A motor pinion (module 2, 48 teeth, 12 mm wide) drives a tube through this wheel at 1.5:1, with shafts 120 mm apart. The tube's rear end is the datum. Its seat is Ø35.02, with a 5 mm key lying 4 to 22 mm ahead of the datum. The pinion's teeth stand 3 to 15 mm behind it.

Ahead of the datum another wheel surrounds the tube with a bore of Ø62, and a sealed ball bearing on the tube (6007-2RS) begins at 24 mm; its outer ring turns with that wheel. Behind the datum a stack of Ø30, turning at another speed, runs up to the tube's end. The peak torque is 54 N m at the tube, at up to 2,000 rpm in grease. 300 wheels a year.

A ratio of 1.5 and a centre distance of 120 mm fix 72 teeth of module 2. The tooth force is 54 / 0.072 = 750 N, which bends a 12 mm tooth to about 75 MPa. The 16MnCr5 is case hardened for wear more than for strength.

The teeth lie behind the tube's end but the seat lies ahead of it, so a hub of Ø48 reaches forward through the other wheel's bore and ends at the bearing. The bearing's inner ring is only about Ø43.6, so a full Ø48 end would reach some 2 mm over the seal, which turns with the other wheel and lies only about 0.4 mm deeper. A chamfer of 3 mm × 45° on the hub's outer edge there leaves an end face of Ø42, which meets the inner ring alone. The keyway leaves about 1 mm of wall at that face, but the key stops 2 mm short of it. The Ø35 bore stops 15 mm from the toothed face and narrows to Ø31. That lip butts on the tube's end and sets the wheel's place. The same Ø31 clears the Ø30 stack by 0.5 mm all round.

The keyway runs right through, so it can be broached. The key's flank sees 3,090 / (13 × 2) = 119 MPa. Turning, hobbing and broaching come before hardening, and the bore is ground after it.

The model, in CadQuery:

```python
"""Bend wheel. z = 0 is its toothed end, 15 mm behind the tube's rear end; +z points ahead."""

import math
import cadquery as cq

BACKLASH = 0.04  # off each gear; mates are lapped together after hardening, a step that is left out
SHIM = 1  # chosen in steps of 0.1 to set a mitre pair or an end float
KEYS = {5: (5, 3, 2.3), 8: (7, 4, 3.3), 10: (8, 5, 3.3)}  # DIN 6885, by width: height, depth in the shaft, depth in the hub
BEARINGS = {"AXK1730": (17, 30, 4)}  # bore, outside, width
WRIST_MODULE, WRIST_TEETH = 2, {4: (40, 80), 5: (48, 72), 6: (41, 65)}
WRIST_PLANES = {4: (272, 284), 5: (257, 269), 6: (240, 252)}
BEND_TUBE = (36, 22, 35)
WHEEL_ENDS = {5: 296, 6: 267}  # of the hubs
SHAFT_KEY = 5


def polar(radius, angle):
    return radius * math.cos(angle), radius * math.sin(angle)


PRESSURE_ANGLE = math.radians(20)


def flank(module, pitch_r, radius):
    """Half the angle that an involute tooth takes up at a radius."""
    def involute(angle):
        return math.tan(angle) - angle
    return (math.pi * module / 2 - BACKLASH) / (2 * pitch_r) + involute(PRESSURE_ANGLE) - involute(math.acos(min(1, pitch_r * math.cos(PRESSURE_ANGLE) / radius)))


def tip_radius(module, teeth):
    return module * (teeth + 2) / 2


def spur_gaps(module, teeth, face):
    """The ring outside the teeth, with the gaps between them."""
    pitch_r = module * teeth / 2
    root_r, half_pitch = pitch_r - 1.25 * module, math.pi / teeth
    radii = [root_r, pitch_r, pitch_r + 1.2 * module]
    flanks = [[polar(r, 2 * k * half_pitch + side * flank(module, pitch_r, r)) for r in radii[::-side]] for k in range(teeth) for side in (-1, 1)]
    outline = cq.Workplane("XY").circle(pitch_r + 2 * module).moveTo(*flanks[0][0])
    for (_, middle, end), following in zip(flanks, flanks[1:] + flanks[:1]):
        outline = outline.threePointArc(middle, end).lineTo(*following[0])
    return outline.close().extrude(face)


THRUST_D, THRUST_W = BEARINGS["AXK1730"][1:]
LIP_BORE = THRUST_D + 1  # round a thrust bearing
BEND_TUBE_START = WHEEL_ENDS[6] + SHIM + THRUST_W
BEND_LIP = BEND_TUBE_START - WRIST_PLANES[5][0]

teeth = WRIST_TEETH[5][1]
face = WRIST_PLANES[5][1] - WRIST_PLANES[5][0]
length = WHEEL_ENDS[5] - WRIST_PLANES[5][0]
tip = tip_radius(WRIST_MODULE, teeth)
bore, hub = BEND_TUBE[2], 48
chamfer = 0.5
edge = 3  # the hub's end meets the bearing's inner ring, and clears its seal

# the turned blank: (radius, z)
wheel = (
    cq.Workplane("XZ")
    .polyline([
        (tip - chamfer, 0),
        (tip, chamfer),
        (tip, face - chamfer),
        (tip - chamfer, face),
        (hub / 2, face),
        (hub / 2, length - edge),
        (hub / 2 - edge, length),
        (bore / 2 + chamfer, length),
        (bore / 2, length - chamfer),
        (bore / 2, BEND_LIP),
        (LIP_BORE / 2, BEND_LIP),
        (LIP_BORE / 2, chamfer),
        (LIP_BORE / 2 + chamfer, 0),
    ])
    .close()
    .revolve(360, (0, 0, 0), (0, 1, 0))
)

wheel = wheel.cut(spur_gaps(WRIST_MODULE, teeth, face))

# a DIN 6885 keyway through the hub, on +x
keyway = cq.Workplane("XY").box(bore / 2 + KEYS[SHAFT_KEY][2], SHAFT_KEY, length, centered=(False, True, False))
result = wheel.cut(keyway)
```
